This closes one side and half the top of a linear stage's trough, 1,080 long. Heights are from the base's underside, widths from the centreline. The base has a slot open to the outside, 12 to 17.3 high, reaching in to 55.7; above it the base is 67.2 wide. Pins of 3 mm stand in the slot at 60.5, every 240 mm from the middle, five in all.

The carriage inside needs 65.5 of width up to a height of 62. Its neck, 31.5 wide, runs through the open top. A thin steel band, 40 to each side, lies on the top at 70 and is held down by a 4 x 2 magnet strip. End plates have a 2.4 hole at 66 out and 66 high. Sensor brackets lie at 70 out. The cover must come off while the base stays bolted down. 1,200 a year, two to a stage.

A constant section over 1,080 mm, 1,200 times a year, is an extrusion: 6063-T6 with a 2.5 wall, anodised. The wall's inner face at 67.5 clears the carriage by 2 and the base by 0.3.

At the bottom a foot 5 thick lies in the base's slot with 0.3 play. Five L-shaped notches are milled into it. The cover goes in 8 mm off its place and slides along, so that 2.85 mm of foot hooks behind each pin. No screw has to be reached from below, and the end plates stop it sliding back.

The top ends 33 from the centreline, 1.5 clear of the neck, and gives the band 7 of overlap. Its lip is 4.5 thick, to leave 2.5 under the magnet's groove. The upper corner is filled inside, which gives metal for an M2 thread at each end. Turned end for end, the same piece serves the other side.

The part in build123d (millimetres):

```python
"""Side cover."""

from typing import NamedTuple
from build123d import *

BOTH = (-1, 1)
HANGING = (Align.CENTER, Align.CENTER, Align.MAX)
PITCH = {2: 0.4, 3: 0.5, 4: 0.7, 5: 0.8, 6: 1}


class Holes(NamedTuple):
    """Like holes in a face that looks toward `out`."""
    at: list
    out: tuple
    d: float
    depth: float
    kind: str = "drill"  # or tap, ream
    blind: bool = False
    head: tuple = ()  # counterbore: diameter, depth
    sink: float = 0  # 90 degree countersink: diameter
    drilled: float = 0  # depth, where the core hole goes on as a passage

    @property
    def pilot(self):
        """Diameter and depth as drilled."""
        under = {"drill": 0, "ream": 0.2, "tap": PITCH.get(self.d)}[self.kind]
        return round(self.d - under, 2), self.drilled or self.depth + self.blind * under * (5 if self.kind == "ream" else 3)


def row(count, pitch):
    return [(i - (count - 1) / 2) * pitch for i in range(count)]


STROKE = 850
LENGTH, WIDTH, HEIGHT = STROKE + 236, 140, 70
SIDE, CORNER_R, END_T = WIDTH / 2, 4, 3
END = LENGTH / 2 - END_T
SEAM_Z = 12
FOOT_Y, FOOT_T, FOOT_PLAY = 56, 5, 0.3  # the side cover's foot lies in a slot
PIN_XS = row(5, 240)
PIN_Y = 60.5
PIN_D = 3
HOOK_L = 8
WALL, SLOT_Y, LIP_W, LIP_T = 2.5, 33, 9, 4.5
SEAL_Y, SEAL_W, SEAL_T = 37.5, 4, 2  # magnet strip in the lip
INSIDE = SIDE - WALL
PORT_Y, PORT_Z = SIDE - CORNER_R, HEIGHT - CORNER_R
COVER_PORTS = [Holes([(s * END, PORT_Y, PORT_Z)], (s, 0, 0), 2, 6, "tap", True) for s in BOTH]
SEAL_YS = (SEAL_Y + SEAL_W / 2 + 0.1, SEAL_Y - SEAL_W / 2 - 0.1)
COVER_SECTION = [
    (FOOT_Y, SEAM_Z, 0.5), (SIDE, SEAM_Z, 0.4), (SIDE, HEIGHT, CORNER_R),
    (SEAL_YS[0], HEIGHT, 0), (SEAL_YS[0], HEIGHT - SEAL_T, 0), (SEAL_YS[1], HEIGHT - SEAL_T, 0), (SEAL_YS[1], HEIGHT, 0),
    (SLOT_Y, HEIGHT, 0.5), (SLOT_Y, HEIGHT - LIP_T, 0.5), (SLOT_Y + LIP_W, HEIGHT - LIP_T, 0.5), (SLOT_Y + LIP_W, HEIGHT - WALL, 1),
    (INSIDE - 6, HEIGHT - WALL, 2), (INSIDE, HEIGHT - WALL - 6, 2), (INSIDE, SEAM_Z + FOOT_T, 1), (FOOT_Y, SEAM_Z + FOOT_T, 0.5)]


def hook(x):
    """The L-shaped notch in the cover's foot for the pin at x."""
    r, way_in, tip = (PIN_D + FOOT_PLAY) / 2, x - HOOK_L, FOOT_Y - 4
    return [(u, v, 1.6) for u, v in ((way_in - PIN_D, tip), (way_in + PIN_D, tip), (way_in + PIN_D, PIN_Y - r),
                                     (x + PIN_D, PIN_Y - r), (x + PIN_D, PIN_Y + r), (way_in - PIN_D, PIN_Y + r))]


def profile(corners):
    with BuildLine() as line:
        FilletPolyline([c[:2] for c in corners], radius=[c[2] for c in corners], close=True)
    return Face(Wire(line.edges()))


def drill(*patterns):
    for holes in patterns:
        with Locations([Plane(p, z_dir=holes.out) for p in holes.at]):
            for d, depth in filter(None, [(holes.d, holes.depth), holes.blind and holes.pilot, holes.head]):
                Cylinder(d / 2, depth, align=HANGING, mode=Mode.SUBTRACT)
            if holes.sink:
                Cone(0, holes.sink / 2, holes.sink / 2, align=HANGING, mode=Mode.SUBTRACT)


with BuildPart() as cover:
    with BuildSketch(Plane.YZ):
        add(profile(COVER_SECTION))
    extrude(amount=END, both=True)
    with BuildSketch(Plane.XY.offset(SEAM_Z)):
        add([profile(hook(x)) for x in PIN_XS])
    extrude(amount=FOOT_T, mode=Mode.SUBTRACT)
    drill(*COVER_PORTS)

result = cover.part
```
